This is the lower jaw of a table clamp. It carries two M10 clamp screws that press up against the underside of the table.

The jaw bolts to a flat aluminium leg, 80 mm wide, with two M8 screws at x = ±12. Take that row of screws and the leg's face as datum. The clamp screws run in pressed-in steel nuts with a 15.06 mm barrel 14 long, and a flange of 20 x 2 on top. Their axes are at x = ±25, 22 mm out from the leg's face, and the flanges sit 22 mm above the row of M8 screws.

Done up firmly, the two screws push the jaw down with 8.6 kN together. The user may move the jaw to a second row of holes for thicker tables. 200 a year, for indoor use.

Two faces at right angles are all this piece needs, so it is a length of 45 x 45 x 10 angle in 6061-T6, sawn to 80 mm, drilled and anodised. Milling it from solid would add nothing.

The screws push 17 mm from the middle of the upright leg, which gives 146 N m. The weakest section runs through the two 8.4 mm bolt holes, where 63 mm of width is left: 146,000 / 1053 = 139 MPa of bending, plus 14 of compression, against a yield of about 240.

The nut holes are 15 mm, for a press fit of 0.06, with a 0.5 mm lead-in on top. The clamp force pushes each nut's flange down onto the jaw, so the press fit only has to stop the nut from turning.

CAD program (CadQuery, mm):

```python
"""Clamp jaw. A length of angle; its origin is the outer corner."""

import cadquery as cq

LEAD = 0.5  # lead-in of the nut holes
CLAMP_W = 80
CLAMP_BACK = 19
JAW_LEG, JAW_T = 45, 10
JAW_SCREW_X = 12
JAW_SCREW_DROP = 22
JAW_HOLE = 8.4
SPINDLE_X = 25
SPINDLE_Y = 41
JAW_NUT_D = 15

jaw = (
    cq.Workplane("YZ")
    .polyline([(0, 0), (JAW_LEG, 0), (JAW_LEG, -JAW_T), (JAW_T, -JAW_T), (JAW_T, -JAW_LEG), (0, -JAW_LEG)])
    .close()
    .extrude(CLAMP_W / 2, both=True)
    .copyWorkplane(cq.Workplane("XY"))
    .pushPoints([(x, SPINDLE_Y - CLAMP_BACK) for x in (-SPINDLE_X, SPINDLE_X)])
    .cskHole(JAW_NUT_D, JAW_NUT_D + 2 * LEAD, 90, depth=JAW_T)
    .copyWorkplane(cq.Workplane("XZ"))
    .pushPoints([(x, -JAW_SCREW_DROP) for x in (-JAW_SCREW_X, JAW_SCREW_X)])
    .hole(JAW_HOLE, JAW_T)
)

result = jaw
```
